A small downward-looking camera on a drone needs a plate under it that steadies its lens end. Measured from the lens axis, two posts of 6 mm with M3 threads end in the plate's plane at (14, 11) and (-14, -11) mm. A lock ring of 21 mm outside rests on the plate, and the 16 mm wide-angle lens passes through and reaches 10 mm below the plate's upper face. Camera, ring and lens weigh 10 g. A second camera on the same craft has its posts in mirror image, and one piece should serve both: 40 a year.

With 10 g to carry, load decides nothing; the plate must be flat, light and clear of the view. It is routed from phenolic laminate, which needs no finish. It is 3 mm thick, so the lens still stands 7 mm proud below it.

A 16.2 mm hole passes the lens with 0.1 mm all round and leaves the lock ring a ledge 2.4 mm wide. Round it runs a disc of 26 mm.

The posts lie on a slant through the lens axis, so a straight bar 9 mm wide with round ends joins disc and posts. It leaves 2.9 mm of material round each 3.2 mm screw hole.

Nothing on the plate marks a top or bottom: there are no countersinks or steps. Turned over, it fits the mirrored posts of the second camera.

CAD program (build123d, mm):

```python
"""Pod plate."""

from functools import cache
from math import cos, radians, sin
from build123d import *

THICK_T = 3
M3_CLEAR = 3.2
POD_POST = (14, 11)
POD_D = 24
POD_LENS_D = 16


def polar(r, angle, x=0, y=0):
    return x + r * cos(radians(angle)), y + r * sin(radians(angle))


def turned(point, angle):
    x, y = point[:2]
    return (*polar(y, angle + 90, *polar(x, angle)), *point[2:])


def pierce(points, d):
    """Round holes in the open sketch."""
    with Locations(*points):
        Circle(d / 2, mode=Mode.SUBTRACT)


@cache
def make_pod_plate():
    with BuildPart() as plate:
        with BuildSketch() as outline:
            Circle(POD_D / 2 + 1)
            SlotCenterPoint((0, 0), POD_POST, 9)
            fillet([v for v in outline.vertices() if abs(Vector(v).length - POD_D / 2 - 1) < 0.01 and abs(v.Y) > 0.1], 3)
            pierce([(0, 0)], POD_LENS_D + 0.2)
            pierce([POD_POST, turned(POD_POST, 180)], M3_CLEAR)
        extrude(amount=THICK_T)
    return plate.part


result = make_pod_plate()
```
